- The outer arm of a hanging SCARA. It carries a two-spindle head below its end and a deck with the lift drives on top.
- Datum: elbow axis. Joint flange above it: 44 mm pilot, eight M6 threads on 69 mm, a 5 mm dowel; screws from inside.
- Head, below, centred at x 285: M5 threads at x 231 and 339, y ±22; 4 mm dowels at the same x, y 0.
- Deck, above: M4 screws at x 334.5 (y ±12), 219 (y ±36) and 94 (y ±21); 4 mm dowels at x 334.5 and 219, y 0.
- Four 40 mm square motors pass right through the arm at x 130 to 187, y ±20.5. Two lift carriages move inside it between x 242 and 328.
- The harness runs inside from the elbow.
- Harness bracket, inside: two M3 screws from below at x 73, y ±42. Hatch, 3 mm thick, flush below the elbow: M3 screws at x -49 and 79, y ±22.
- End caps: four M4 screws in each end, at y ±41, 20 mm above mid-height, and y ±34.5, 20 mm below it.
- Cover, above: M3 screws at x 83 and 336, y ±40. Rear box, below: one M4 post at x 104, y 0.
- Both spindles together push up with 300 N at x 285.
- 200 are needed each year.

So much passes through this arm that it is nearly a frame. A 122 × 58 mm extrusion in 6063-T6, sawn to 422 mm, keeps two continuous side beams, and milling opens the rest.

The roof and floor each have two bays, one for the motors and one for the carriages. The roof that is left between and beyond its bays carries the deck and its screws. Near x 96 the strips beside the bays are about 13 mm wide and 14 mm thick. The moment there is 300 N × 0.19 m = 57 N m. About 440,000 mm⁴ remain, so the stress is 57,000 × 29 / 440,000 = 4 MPa.

For head and deck alike, the front dowel has a reamed hole. The rear one has a slot 4.04 mm wide that lets it lie 0.5 mm either way, so it sets the angle without fighting the hole spacing. Two holes in the roof let a key reach the head's front screws. A hatchway below the elbow gives access to the joint screws.

CAD program (build123d, mm):

```python
"""Second arm."""

import functools
import math
from types import SimpleNamespace as Sizes
from build123d import *

PITCH = {2.5: 0.45, 3: 0.5, 4: 0.7, 5: 0.8, 6: 1.0}  # ISO 261 coarse
CLEAR = {2.5: 2.9, 3: 3.4, 4: 4.5, 5: 5.5, 6: 6.6, 10: 11}  # ISO 273 medium
CAP_HEAD = {2.5: 4.5, 3: 5.5, 4: 7, 5: 8.5, 6: 10}  # ISO 4762
DRILL_POINT = 140
FIT = 0.04
LEAD_IN = 0.5
DOWEL_TRAVEL = 0.5  # of a pair's second dowel each way in its slot
LINK_1, LINK_2 = 315, 285
SHOULDER, ELBOW = 32.5, -89
SERVO_750 = Sizes(side=80, pilot=70, circle=90, screw=6, flange=8, shaft=19, reach=35, key=6, gear=0, stator=84, brake=0, encoder=24, plug=8, plug_z=72)
SERVO_400 = Sizes(side=60, pilot=50, circle=70, screw=5, flange=6, shaft=14, reach=30, key=5, gear=0, stator=66, brake=0, encoder=22, plug=8, plug_z=44)
T5 = Sizes(pitch=5, tooth=2.65, high=1.2, under=0.42, back=1.0, depth=1.95)  # DIN 7721; under: from the pitch line to the pulley's tips
PULLEY_750 = Sizes(belt=T5, teeth=32, wide=16, bore=19, key=6, hub=36, hub_long=7.5, screw=5, screw_long=6, drop=25.5)
PULLEY_400 = Sizes(belt=T5, teeth=24, wide=10, bore=14, key=5, hub=30, hub_long=7.5, screw=4, screw_long=6, drop=21.5)
J1 = Sizes(cover_d=146, cover_t=9, ring_d=142, ring_t=20, spline_d=109, spline_t=12, out_d=115, out_t=9, spacer_t=13,
           outer_circle=132, inner_circle=100, arm_circle=77, screw=5, ring_screw=40, out_screw=40, cup=80, hat=116, out_pilot=87, boss=68,
           shaft=45, bore=35, bearing=58, seal=55, sleeve=(33, 27.5), sleeve_tip=31, pulley_circle=40, teeth=40, belt=340, servo=SERVO_750, pulley=PULLEY_750,
           seat=17, rail=(14, 30), rail_y=48, plate=(84, 112, 8), plate_screw=(6, 45), servo_screw=16, pulley_screw=22, jack=(4, 20))
J2 = Sizes(cover_d=114, cover_t=8, ring_d=110, ring_t=16, spline_d=85, spline_t=8, out_d=90, out_t=9, spacer_t=15,
           outer_circle=102, inner_circle=77, arm_circle=69, screw=4, ring_screw=35, out_screw=35, cup=61, hat=89, out_pilot=66, boss=60,
           shaft=40, bore=29, bearing=52, seal=50, sleeve=(28, 24), sleeve_tip=26.4, pulley_circle=35, teeth=32, belt=280, servo=SERVO_400, pulley=PULLEY_400,
           seat=14, rail=(9, 21), rail_y=34.5, plate=(64, 78, 7), plate_screw=(5, 35), servo_screw=12, pulley_screw=16, jack=(3, 10))
INNER_PROUD = 2  # the crossed-roller bearing's inner ring stands out of its outer one
RING_SCREWS, OUT_SCREWS, PULLEY_SCREWS, RAIL_PITCH = 12, 16, 4, 40
SPIGOT = 1.5
BOSS = 5
BOSS_DOWN = 3.5
INPUT_BEARING, SEAL, CORD = 7, 4, 1.5  # 6809 C3 and 6808 C3, lip seals, O-rings
PULLEY_RECESS = 2
ARM_PILOT, ARM_DOWEL, ARM_SCREW_ANGLES = (44, 6), (5, 10, 67.5), (-45, -22.5, 22.5, 45)  # dowel: size, length, angle
ARM = Sizes(half=61, high=58, side_r=70, corner_r=7, tip=68, root=(77, 69))
VOID = Sizes(wall=8, side=6, shelf=14, low=29.5, top=33.2)
CAP = Sizes(thick=8, round=4, wall=3, panel=4, top=36.5, low=28.5, drop=13, screws=((41, 20), (34.5, -20)), sink=8.5, seat=3.5)
HATCH = Sizes(half=33.5, x=((-57, 44), (-44, 74), (90, 190)), lap=10, side_lap=4.5, thick=3, screw_y=22, gap=0.3)  # under each root, and in the first arm's middle
BRACKET = Sizes(x=(100, 62), half=47, tongue=27, z=27, top=43, hole=30, foot=18, screw=(11, 42), seat=6)
TALL_COVER = Sizes(back=-125, front=61, half=43, plinth=12.5, step=15.5, foot=(-122, 58.5), high=84.5, heel=(-107, 3), crown=-53,
                   brow=(43, 68), belly=(52, 45), nose_r=4, lean=2.5, screw_x=(-117.5, 53.5), screw_y=36, scoop=6.5, crease=(-25, 42, 54, 66))
LONG_COVER = Sizes(back=-212, front=68, half=47, plinth=8, step=10, foot=(-208, 63), high=53, heel=(-187, 7), crown=-70,
                   brow=(38, 47.5), belly=(53.5, 27), nose_r=10, lean=4, screw_x=(-202, 51), screw_y=40, scoop=4.5, crease=(-43, 25, 34, 42))
COVER = Sizes(inset=2.5, corner=4, edge=3, bulge=1.8, seat=3.5, sink=6.2)
HEAD_BAY = Sizes(x=(-60, 45.5), floor_x=44, half=41)  # in the second arm, from the head
SERVO_BAY = Sizes(x=(-186, -72), floor_x=(-189, -70), half=41.5, tongue=(-197, 11), floor_tongue=(-177, 7), leads=(-116, 47))
HEAD_INSIDE = Sizes(r=26, floor=-45.5, window=(47, -30), window_x=-30.5, back=-60, screw=(54, 22), dowel=(4, 12), lip=33, bracket_screw=(11, -13))
REAR_BOX = Sizes(back=-193, half=50, deep=50, round=6, lean=3.5, notch=(-55, -11, -23.5), front=-41.5, post_x=(-181, -120))
DECK = Sizes(x=(-197, 55), half=41, thick=18, relief=9, sunk=4, room=1.5, nose=24, tail=(28, -183), notch=(-182, 11),
             screws=((49.5, 12), (-66, 36), (-191, 21)), seat=4, dowel_x=(49.5, -66), driver=6.2)
POST = Sizes(half=37, thick=12, low=-31.5, groove=1.5, room=0.3, screw_x=9, dowel=(4, 12), dowel_x=19)
TOOL_Z = -119
VACUUM = Sizes(d=26.5, collar=(10, 3.5), neck=7, cone=10, top=-12, low=-52, ring=3, nose=(10, 7.3), flower_z=-22.5, flower=(4, 10, 1.6), flower_deep=3, label=(12, -36))
VACUUM_INSIDE = Sizes(spigot=(16, 4.5), recess=5.5, seat=-19.5, ejector=(6, 10), seals=(-13, -18.5), outlet=4, duct=(6, 3), pad=(9.8, 2, 4), nest=1)
CAPACITOR = Sizes(wide=7, thick=4.5, high=7, leads=5, lead_long=5)
UP, DOWN = (0, 0, 1), (0, 0, -1)
PLUS_X = (1, 0, 0)
MINUS_X = (-1, 0, 0)
CUT = Mode.SUBTRACT


def tan(degrees):
    return math.tan(math.radians(degrees))


def polar(r, degrees):
    return r * math.cos(math.radians(degrees)), r * math.sin(math.radians(degrees))


def ring(d, count, z, first=0, at=(0, 0)):
    """Evenly spaced spots on a circle."""
    return [(at[0] + x, at[1] + y, z) for x, y in (polar(d / 2, first + 360 * k / count) for k in range(count))]


def grid(xs, ys, z):
    return [(x, y, z) for x in xs for y in ys]


def both(size, about=0):
    return about - size, about + size


def level(spots, z):
    return [(x, y, z) for x, y, _ in spots]


def pitch_radius(belt, teeth):
    return teeth * belt.pitch / (2 * math.pi)


def centres(belt, length, small, large):
    """The distance between two pulleys that a belt of this length spans."""
    free = length - belt.pitch * (small + large) / 2
    step = pitch_radius(belt, large) - pitch_radius(belt, small)
    return (free + math.sqrt(free ** 2 - 8 * step ** 2)) / 4


for j in (J1, J2):
    j.hat_z = -j.cover_t
    j.ring_z = j.hat_z - j.ring_t
    j.seam_z = j.ring_z - INNER_PROUD
    j.out_z = j.ring_z - j.spline_t
    j.spacer_z = j.out_z - j.out_t
    j.arm_z = j.spacer_z - j.spacer_t
    j.plate_z = j.seat + j.rail[1]
    j.servo_z = j.plate_z + j.plate[2]
    j.belt_z = j.servo_z - j.pulley.drop
    j.pulley_z = both(j.pulley.wide / 2 + 1, j.belt_z)
    j.shaft_top = j.pulley_z[0] + PULLEY_RECESS
    j.sleeve_top = j.pulley_z[1] + 5
    j.span = centres(T5, j.belt, j.pulley.teeth, j.teeth)
    j.race = j.spline_d + 1
    j.pulley_bore = j.sleeve_tip + 1
    j.sleeve_flange = j.seal + 6
    j.top_bearing_z = j.hat_z - SPIGOT
    j.low_bearing_z = j.out_z + SPIGOT - INPUT_BEARING
    j.ring_spots = ring(j.outer_circle, RING_SCREWS, j.ring_z, 15)
    j.out_spots = ring(j.inner_circle, OUT_SCREWS, j.arm_z + j.screw + 0.5, 180 / OUT_SCREWS)
    j.arm_spots = [(*polar(j.arm_circle / 2, side + angle), 0) for side in (0, 180) for angle in ARM_SCREW_ANGLES]
    j.dowel_spot = [(*polar(j.arm_circle / 2, ARM_DOWEL[2]), 0)]
    j.pulley_spots = ring(j.pulley_circle, PULLEY_SCREWS, j.pulley_z[1], 45)
    j.servo_spots = ring(j.servo.circle, 4, j.plate[2], 45)
    j.slot_spots = grid(both(RAIL_PITCH / 2), both(j.rail_y), j.plate[2])
    j.jack_spots = [(j.plate[0] / 2, y, j.plate[2] / 2) for y in both(j.rail_y)]
    j.grooves = [(pilot / 2 + 0.3, pilot / 2 + 0.3 + 1.4 * CORD) for pilot in (j.hat, j.out_pilot)]
CAP_SCREWS = [(side * x, y, CAP.seat) for x, y in CAP.screws for side in (-1, 1)]
ARM_ENDS = [(-root, link + ARM.tip) for root, link in zip(ARM.root, (LINK_1, LINK_2))]
HATCH_SCREWS = [grid((back - HATCH.lap / 2, front + HATCH.lap / 2), both(HATCH.screw_y), 0) for back, front in HATCH.x]
BRACKET_FEET = grid([BRACKET.screw[0]], both(BRACKET.screw[1]), 0)
for c in (TALL_COVER, LONG_COVER):
    c.screws = grid(c.screw_x, both(c.screw_y), COVER.seat)
HEAD_SCREWS = grid(both(HEAD_INSIDE.screw[0]), both(HEAD_INSIDE.screw[1]), 0)
HEAD_DOWELS = grid(both(HEAD_INSIDE.screw[0])[::-1], [0], 0)
DECK_SCREWS = [(x, side * y, DECK.thick) for x, y in DECK.screws for side in (-1, 1)]
DECK_DOWELS = grid(DECK.dowel_x, [0], 0)
PAD_Z = VACUUM.low - VACUUM.ring - VACUUM.nose[1]
CAPACITOR_Z = PAD_Z - VACUUM_INSIDE.pad[1] + VACUUM_INSIDE.nest
FLANGE_Z = 2 * ARM.high - J1.arm_z - J2.arm_z - TOOL_Z - CAPACITOR_Z + CAPACITOR.high + CAPACITOR.lead_long  # puts the lowest lead on z = 0


def outline(points):
    """A closed outline through (x, y), or (x, y, radius) at a rounded corner."""
    flat = [p[:2] for p in points]
    if sum(a[0] * b[1] - b[0] * a[1] for a, b in zip(flat, flat[1:] + flat[:1])) < 0:
        flat.reverse()
    with BuildSketch() as sketch:
        Polygon(*flat, align=None)
        for x, y, radius in (p for p in points if len(p) == 3):
            fillet(sketch.vertices().sort_by_distance((x, y, 0))[0], radius)
    return sketch.sketch


def rectangle(x, y, radius=0):
    corners = [(x[0], y[0]), (x[1], y[0]), (x[1], y[1]), (x[0], y[1])]
    return outline([(*c, radius) for c in corners] if radius else corners)


def mirrored(points):
    """An outline's points on the +y side, followed by their mirror images."""
    return [*points, *((x, -y, *r) for x, y, *r in reversed(points))]


def slots(spots, d, travel):
    with BuildSketch() as sketch:
        with Locations(*[s[:2] for s in spots]):
            SlotCenterToCenter(2 * travel, d)
    return sketch.sketch


def half_section(points):
    """Half of a turned section through (r, z), or (r, z, chamfer)."""
    corners = []
    for before, here, after in zip(points[-1:] + points[:-1], points, points[1:] + points[:1]):
        at = Vector(here[:2])
        if len(here) == 3:
            corners += [tuple(at + (Vector(other[:2]) - at).normalized() * here[2])[:2] for other in (before, after)]
        else:
            corners.append(here)
    return Plane.XZ * outline(corners)


def pad(sketch, low, high, plane=Plane.XY, mode=Mode.ADD, taper=0):
    extrude(plane.offset(low) * sketch, amount=high - low, dir=plane.z_dir, taper=taper, mode=mode)


def facing(spots, way):
    return [Location(Plane(origin=spot, z_dir=way)) for spot in spots]


@functools.cache
def hole_shape(steps, point):
    """The room of a hole down from z = 0: (diameter, depth) corners, ending flat or in the drill's point."""
    d, depth = steps[-1]
    tip = depth + point * d / 2 / tan(DRILL_POINT / 2)
    with BuildPart() as hole:
        revolve(half_section([(0, 0), *((d / 2, -z) for d, z in steps), (0, -tip)]), Axis.Z)
    return hole.part


HOLE_TABLE = []  # the holes cut so far, as a drawing lists them


def holes(spots, way, steps, point=False, kind="stepped"):
    """Holes that open toward way at each spot."""
    shape = hole_shape(tuple(steps), point)
    HOLE_TABLE.append(Sizes(kind=kind, spots=spots, way=way, steps=steps, blind=point, shape=shape))
    with Locations(*facing(spots, way)):
        add(shape, mode=CUT)


def drilled(spots, way, d, depth, blind=False):
    holes(spots, way, [(d, 0), (d, depth)], blind, "drilled")


def counterbored(spots, way, size, seat, depth):
    wide = CAP_HEAD[size] + 0.7
    holes(spots, way, [(wide, 0), (wide, seat), (CLEAR[size], seat), (CLEAR[size], depth)], kind="counterbored")


def tapped(spots, way, size, depth, through=False):
    """Threads; blind ones are drilled two pitches deeper."""
    core = size - PITCH[size]
    holes(spots, way, [(size, 0), (size, depth), *([] if through else [(core, depth), (core, depth + 2 * PITCH[size])])], not through, "tapped")


def reamed(spots, way, d, depth, through=False):
    """Holes for pins, with a lead-in."""
    pilot = round(d - 0.2, 1)
    holes(spots, way, [(d + 0.4, 0), (d, 0.2), (d, depth), *([] if through else [(pilot, depth), (pilot, depth + 0.6)])], not through, "reamed")


def bored(spots, way, d, depth, beyond=None):
    """Seats with a lead-in; beyond is the (diameter, depth) of the hole behind their shoulder."""
    holes(spots, way, [(d + 2 * LEAD_IN, 0), (d, LEAD_IN), (d, depth), *([(beyond[0], depth), beyond] if beyond else [])], kind="bored")


def arm_outline(inset=0):
    """The beam's outside about its middle: flat above and below, bulged at the sides."""
    with BuildSketch() as sketch:
        Rectangle(2 * ARM.half, ARM.high - 2 * inset)
        for x in both(ARM.side_r - ARM.half):
            with Locations((x, 0)):
                Circle(ARM.side_r - inset, mode=Mode.INTERSECT)
        fillet([v for v in sketch.vertices() if abs(v.Y) > 1], ARM.corner_r - inset)
    return sketch.sketch


def arm_void():
    """The hollow, with a shelf in each corner for screws"""
    side, floor, shelf = ARM.half - VOID.side, ARM.high / 2 - VOID.wall, ARM.high / 2 - VOID.shelf
    half = [(VOID.low, -floor, 2), (VOID.low, -shelf, 0.5), (side - 1, -shelf, 2), (side + 0.3, 0, 40), (side - 1, shelf, 2), (VOID.top, shelf, 1), (VOID.top, floor, 0.8)]
    return outline([*half, *((-x, y, r) for x, y, r in reversed(half))])


def hatch_opening(k):
    return rectangle(HATCH.x[k], both(HATCH.half), 8.5)


def hatch_outline(k, gap=0):
    back, front = HATCH.x[k]
    return rectangle((back - HATCH.lap + gap, front + HATCH.lap - gap), both(HATCH.half + HATCH.side_lap - gap), 8.5 - gap)


def cut_hatchway(k):
    pad(hatch_opening(k), 0, VOID.shelf, mode=CUT)
    pad(hatch_outline(k), 0, HATCH.thick, mode=CUT)
    tapped(level(HATCH_SCREWS[k], HATCH.thick), DOWN, 3, VOID.wall - HATCH.thick, through=True)


def bay(x, half, tongue=None):
    """An opening in an arm's wall, with a tongue at its back for cables."""
    corners = [(x[1], half, 4.5), (x[0], half, 4.5)]
    return outline(mirrored(corners + ([(x[0], tongue[1], 2), (tongue[0], tongue[1], 4.5)] if tongue else [])))


def beam(k):
    """What both arms share: the extrusion, its root, the hatch, the threads for caps and the counterbored holes for the harness bracket."""
    (back, front), top, j = ARM_ENDS[k], ARM.high, (J1, J2)[k]
    with BuildPart() as arm:
        pad(Pos(0, top / 2) * arm_outline(), back, front, Plane.YZ)
        pad(Pos(0, top / 2) * arm_void(), back, front, Plane.YZ, CUT)
        bored([(0, 0, top)], UP, ARM_PILOT[0], VOID.wall)
        drilled(level(j.arm_spots, top), UP, CLEAR[6], VOID.wall)
        reamed(level(j.dowel_spot, top), UP, ARM_DOWEL[0], ARM_DOWEL[1] / 2 + 0.5)
        cut_hatchway(k)
        counterbored(shifted(BRACKET_FEET, BRACKET.x[k], 0), DOWN, 3, BRACKET.seat, VOID.shelf)
        for x, way in ((back, MINUS_X), (front, PLUS_X)):
            tapped([(x, y, top / 2 + z) for y, z, _ in CAP_SCREWS], way, 4, 10)
    return arm.part


def shifted(spots, x, z):
    return [(a + x, b, z) for a, b, _ in spots]


def roof_bays():
    return [Pos(LINK_2, 0) * sketch for sketch in (bay(HEAD_BAY.x, HEAD_BAY.half), bay(SERVO_BAY.x, SERVO_BAY.half, SERVO_BAY.tongue))]


def floor_bays():
    """The roll servos' leads drop through the wide part, the lift servos' through the two lobes behind."""
    (back, front), half, (tip, tongue), (widens, wide) = SERVO_BAY.floor_x, SERVO_BAY.half, SERVO_BAY.floor_tongue, SERVO_BAY.leads
    servos = outline(mirrored([(front, wide, 4.5), (widens, wide, 4.5), (widens - 8, half, 4.5), (back, half, 4.5), (back, tongue, 4.5), (tip, tongue, 2)]))
    return [Pos(LINK_2, 0) * sketch for sketch in (bay(both(HEAD_BAY.floor_x), HEAD_BAY.half), servos)]


def dowel_slot(pair, d):
    """The front dowel of a pair stands in a reamed hole; the rear one only clocks, in a slot along the line between them"""
    return slots(shifted(pair[1:], LINK_2, 0), d + FIT, DOWEL_TRAVEL)


FLIP = Rot(0, 180, 0)
BASE_AT = Pos(0, 0, FLANGE_Z)
ARM1_AT = BASE_AT * Location((0, 0, J1.arm_z - ARM.high), (0, 0, SHOULDER - 90))
ELBOW_AT = ARM1_AT * Pos(LINK_1, 0, 0)
ARM2_AT = ELBOW_AT * Location((0, 0, J2.arm_z - ARM.high), (0, 0, ELBOW))
for j, fixed, arm, behind, plug in ((J1, BASE_AT, ARM1_AT, 90, -90), (J2, ELBOW_AT, ARM2_AT, 180, 0)):
    j.at, j.out_at = fixed, arm * Pos(0, 0, ARM.high - j.arm_z)
    j.plate_at = fixed * Rot(0, 0, behind) * Pos(j.span, 0, j.plate_z)
    j.servo_at = j.plate_at * Pos(0, 0, j.plate[2]) * Rot(0, 0, plug)
    j.pulley_at = j.servo_at * Pos(0, 0, -j.pulley.drop)
    j.belt_at = j.plate_at * Pos(0, 0, j.belt_z - j.plate_z) * Rot(0, 0, 180)
    j.jack_tops = [(RAIL_PITCH / 2 + j.plate_screw[0] / 2 + j.jack[1], y, z) for _, y, z in j.jack_spots]
    j.o_rings = [(2 * groove[0] + 0.4, CORD) for groove in j.grooves]
    j.input_bearing = (j.shaft, j.bearing, INPUT_BEARING)
    j.bearings_at = [j.at * Pos(0, 0, z) for z in (j.top_bearing_z, j.low_bearing_z)]
    j.seals_at = [j.at * Pos(0, 0, BOSS - SEAL), j.at * Pos(0, 0, j.spacer_z - BOSS_DOWN + SEAL) * FLIP]

top = ARM.high
with BuildPart() as arm:
    add(beam(1))
    for sketch in roof_bays():
        pad(sketch, top - VOID.shelf, top, mode=CUT)
    for sketch in floor_bays():
        pad(sketch, 0, VOID.shelf, mode=CUT)
    drilled(shifted(HEAD_SCREWS, LINK_2, 0), DOWN, CLEAR[5], VOID.wall)
    drilled(shifted(HEAD_SCREWS[2:], LINK_2, top), UP, CAP_HEAD[5] + 1, VOID.wall)  # the front screws go in through these
    reamed(shifted(HEAD_DOWELS[:1], LINK_2, 0), DOWN, HEAD_INSIDE.dowel[0], VOID.wall, through=True)
    pad(dowel_slot(HEAD_DOWELS, HEAD_INSIDE.dowel[0]), 0, VOID.wall, mode=CUT)
    tapped(shifted(DECK_SCREWS, LINK_2, top), UP, 4, VOID.shelf, through=True)
    reamed(shifted(DECK_DOWELS[:1], LINK_2, top), UP, POST.dowel[0], VOID.wall, through=True)
    pad(dowel_slot(DECK_DOWELS, POST.dowel[0]), top - VOID.wall, top, mode=CUT)
    tapped(shifted(LONG_COVER.screws, LINK_2, top), UP, 3, 7.5)
    tapped([(LINK_2 + REAR_BOX.post_x[0], 0, 0)], DOWN, 4, VOID.wall, through=True)

result = arm.part
```
